This part holds a robot's hub motor wheel and slides with it on two upright rods. The datum is the wheel's centre, x outward, y along the robot, z up.

The tyre is 165 mm across and 45 wide. The motor's 16 mm axle, with level flats 14 apart, comes out inboard from x −44 to −72. A separate cap, 25 × 40 with four 5.5 mm holes at x −57 ±6, y ±13.5, closes it from below.

The rods stand at x 0, y ±95. Each has a ball bush 21 mm outside, whose two circlips leave 43.4 mm between them; the lower one's upper face is at z 27.5. A brake cable's M6 adjuster stands at x −52 and 60 mm to the robot's rear.

The floor pushes up with at most 230 N; motor torque peaks at 12 Nm. Left and right wheels: 300 a year.

The carrier has to pass round the wheel's inner side and reach both rods in the wheel's plane. A milled 6061 bridge does that: a beam 26 mm wide inboard, and an arm at each end with a 21 mm bore in an eye of 15 mm radius. The arms start at y ±80. At z 27.5 the tyre is 77.8 mm from the middle, so it clears them by 2 mm.

The bridge is 43.4 mm deep, so the circlips hold the bushes without a shoulder. Strength doesn't need that depth: 115 N at 95 mm bends the beam with about 1.3 MPa, and the motor's torque adds about as much.

A boss hangs down to the axle. Its slot is 16.1 mm wide but 13.7 deep, so the 14 mm flats stand 0.3 mm proud and the cap really clamps. Four M5 threads, 13 mm deep, take its screws.

An M6 hole sits at both y +60 and −60. Turned half round, one part so serves both sides. It needs two milling set-ups, from above and from below.

CAD program (CadQuery, mm):

```python
"""Wheel carrier."""

import math
import cadquery as cq

AXLE_D = 16
AXLE_FLATS = 14
ROD_Y = 95
BUSH_D = 21
BUSH_SEAT = 43.4
BEAM_IN, BEAM_OUT, BEAM_LOW, EAR_R, BOSS_W, CLAMP_GAP = -70, -44, 27.5, 15, 52, 0.3
BEAM_HIGH = BEAM_LOW + BUSH_SEAT
CLAMP_X = (BEAM_IN + BEAM_OUT) / 2
CLAMP_SCREWS = [(CLAMP_X + x, y) for x in (-6, 6) for y in (-13.5, 13.5)]  # tightened crosswise to 1.5 Nm and no more, as they squeeze a hollow axle
BRAKE_ARM = 60
BRAKE_WIRE_X = -52
ADJUSTER_THREAD = 14
CORE = {3: 2.5, 4: 3.3, 5: 4.2, 6: 5, 8: 6.8}
PITCH = {3: 0.5, 4: 0.7, 5: 0.8, 6: 1, 8: 1.25, 22: 1}


def tapped(size, depth):
    """A blind tapped hole that runs up from z = 0, drilled three pitches deeper."""
    core, end = CORE[size] / 2, depth + 3 * PITCH[size]
    tip = end + core * math.tan(math.radians(20))
    return (
        cq.Workplane("XZ")
        .polyline([(0, 0), (size / 2, 0), (size / 2, depth), (core, depth), (core, end), (0, tip)])
        .close()
        .revolve(360, (0, 0, 0), (0, 1, 0))
    )


EDGE = 0.5


def bridge():
    low, high = ROD_Y - EAR_R, ROD_Y + EAR_R
    return (
        cq.Workplane("XY", origin=(0, 0, BEAM_LOW))
        .moveTo(BEAM_IN, -high)
        .lineTo(0, -high)
        .threePointArc((EAR_R, -ROD_Y), (0, -low))
        .lineTo(BEAM_OUT, -low)
        .lineTo(BEAM_OUT, low)
        .lineTo(0, low)
        .threePointArc((EAR_R, ROD_Y), (0, high))
        .lineTo(BEAM_IN, high)
        .close()
        .extrude(BUSH_SEAT)
        .edges("|Z").edges("<X").fillet(30)
        .edges("|Z").filter(lambda e: abs(e.Center().x - BEAM_OUT) < 0.01).fillet(8.5)
    )


BOSS_Z, CLAMP_THREAD, AXLE_SLOT = CLAMP_GAP - AXLE_FLATS / 2, 13, AXLE_D + 0.1
ADJUSTER_HOLES = [(BRAKE_WIRE_X, y) for y in (BRAKE_ARM, -BRAKE_ARM)]


def make_wheel_carrier():
    """A bridge round the inner side of the wheel; the origin is the wheel's centre and +x points outward."""
    carrier = (
        bridge()
        .faces(">Z").workplane(origin=(0, 0, 0))
        .pushPoints([(0, ROD_Y), (0, -ROD_Y)])
        .hole(BUSH_D)
        .edges("%CIRCLE").filter(lambda e: abs(e.radius() - BUSH_D / 2) < 0.01)
        .chamfer(EDGE)
        .faces(">Z").workplane(origin=(0, 0, 0))
        .pushPoints(ADJUSTER_HOLES)  # the rear one takes the brake cable's adjuster, on either side of the robot
        .cboreHole(CORE[6], 6, ADJUSTER_THREAD)
    )
    under = cq.Workplane("XY", origin=(CLAMP_X, 0, BOSS_Z))
    boss = under.box(BEAM_OUT - BEAM_IN, BOSS_W, BEAM_LOW - BOSS_Z, centered=(True, True, False))
    slot = under.box(BEAM_OUT - BEAM_IN, AXLE_SLOT, AXLE_FLATS - CLAMP_GAP, centered=(True, True, False))  # takes the hub motor's 16 mm axle, 14 across flats
    carrier = carrier.union(boss).cut(slot)
    screw = tapped(5, CLAMP_THREAD)
    for x, y in CLAMP_SCREWS:
        carrier = carrier.cut(screw.translate((x, y, BOSS_Z)))
    return carrier


result = make_wheel_carrier()
```
